- Holds a ball screw's nut plate above the spline nut on a robot's tool shaft. Datum: shaft axis, frame face z = 0.
- Frame: locating spigot Ø95.96, 6 mm high. The foot must fit Ø123; higher up, stay within 54 mm of the axis.
- Nut plate: rests at z = 142, with a spigot Ø71.7, 4 mm long. Both ends must share one axis.
- Two endless belts loop round the axis inside and leave toward +x. The lower one, Ø88 over its back, runs at z = 21 to 46 and is on its pulley before the housing arrives. The upper one, Ø60, at z = 115 to 131, goes in afterwards from above.
- Thrust along the axis: 1,200 N at the peak.
- Under a closed cover, about 60 °C.
- Yearly need: 400.

Belts decide this shape. The lower one is already in place, so the +x side is cut open from the foot to z = 54 and the housing comes down over it as an arch. The upper one drops in through two windows, open at the top down to z = 104. A 36 mm strip stays between them, inside the belt's loop, to support the plate.

It is a cored sand casting in A356; turning it from solid would waste most of the bar. The seats, 96 mm below and 72 mm above, are bored in one chucking, so they share an axis.

A 93 mm bore clears the lower belt by over 2 mm. The wall there is about 5 mm, and since only the rear half stands, 1,200 N bends it to about 6 MPa. Four M5 screws hold the 9 mm foot, all on the closed side. Their heads, 8.5 mm wide, stand only 0.25 mm off the wall, where a sand casting leaves a radius. So the foot's top and the wall up to z = 54 must be turned to size as well, with at most 0.2 mm of radius in the corner. So must the foot's rim, which has only 0.5 mm a side in its Ø123. Four M5 threads in the top take the plate.

The part in CadQuery (millimetres):

```python
"""Nut housing."""

from math import cos, radians, sin
import cadquery as cq

PITCH = {3: 0.5, 4: 0.7, 5: 0.8, 6: 1, 8: 1.25, 10: 1.5}
CLEAR = {3: 3.4, 4: 4.5, 5: 5.5, 6: 6.6, 8: 9, 12: 14}
LEAD_IN = 0.5
NOSE_SPIGOT = 96
HOUSING_H, HOUSING_FOOT, HOUSING_FOOT_T, HOUSING_CIRCLE, HOUSING_NECK = 142, 122, 9, 113, 21
LID_D = 92
LID_SEAT = 72
LID_CIRCLE = 82
LID_THREAD = 10
HOUSING_OUTSIDE = [(52, HOUSING_FOOT_T), (51, 54), (LID_D / 2, HOUSING_H)]
HOUSING_INSIDE = [(44.6, 0), (43.6, 54), (42, 98), (LID_SEAT / 2, HOUSING_H - HOUSING_NECK)]
HOUSING_SCREWS, HOUSING_SEAT, BELT_ROOM, BELT_ROOM_H = (90, 150, 210, 270), 6.5, 93, 52
WINDOW_X, ARCH_H, STRIP_W, BELT_WINDOW_Z, BELT_WINDOW_R = 8, 54, 36, 104, 10.5


def spokes(d, angles):
    return [(d / 2 * cos(radians(a)), d / 2 * sin(radians(a))) for a in angles]


def turned(*points):
    """A round piece from half its section, as (radius, z)."""
    return cq.Workplane("XZ").polyline(points).close().revolve(360, (0, 0), (0, 1))


foot = HOUSING_FOOT / 2
body = turned(
    (foot, 0),
    (foot, HOUSING_FOOT_T),
    *HOUSING_OUTSIDE,
    (LID_SEAT / 2 + LEAD_IN, HOUSING_H),
    (LID_SEAT / 2, HOUSING_H - LEAD_IN),
    *HOUSING_INSIDE[::-1],
)
nose_seat = turned(
    (0, 0),
    (NOSE_SPIGOT / 2 + LEAD_IN, 0),
    (NOSE_SPIGOT / 2, LEAD_IN),
    (NOSE_SPIGOT / 2, HOUSING_SEAT),
    (BELT_ROOM / 2, HOUSING_SEAT),
    (BELT_ROOM / 2, BELT_ROOM_H),
    (0, BELT_ROOM_H),
)

# open at the foot: the housing is lowered over the lower belt
window = cq.Workplane("YZ", origin=(WINDOW_X, 0, 0))
arch = window.rect(2 * HOUSING_FOOT, 2 * ARCH_H).extrude(HOUSING_FOOT)

# the upper belt goes in from the top, round a strip
belt_windows = (
    cq.Workplane("YZ", origin=(WINDOW_X, 0, 0))
    .pushPoints([(s * (STRIP_W + HOUSING_FOOT) / 2, HOUSING_H) for s in (-1, 1)])
    .rect(HOUSING_FOOT, 2 * (HOUSING_H - BELT_WINDOW_Z))
    .extrude(HOUSING_FOOT)
    .edges("|X")
    .fillet(BELT_WINDOW_R)
)

housing = (
    body.cut(nose_seat)
    .cut(arch)
    .cut(belt_windows)
    .copyWorkplane(cq.Workplane("XY", origin=(0, 0, HOUSING_FOOT_T)))
    .pushPoints(spokes(HOUSING_CIRCLE, HOUSING_SCREWS))
    .hole(CLEAR[5], HOUSING_FOOT_T)
    # Blind threads, drilled three pitches deeper.
    .copyWorkplane(cq.Workplane("XY", origin=(0, 0, HOUSING_H)))
    .polarArray(LID_CIRCLE / 2, 0, 360, 4)
    .cboreHole(5 - PITCH[5], 5, LID_THREAD, LID_THREAD + 3 * PITCH[5])
)

result = housing
```
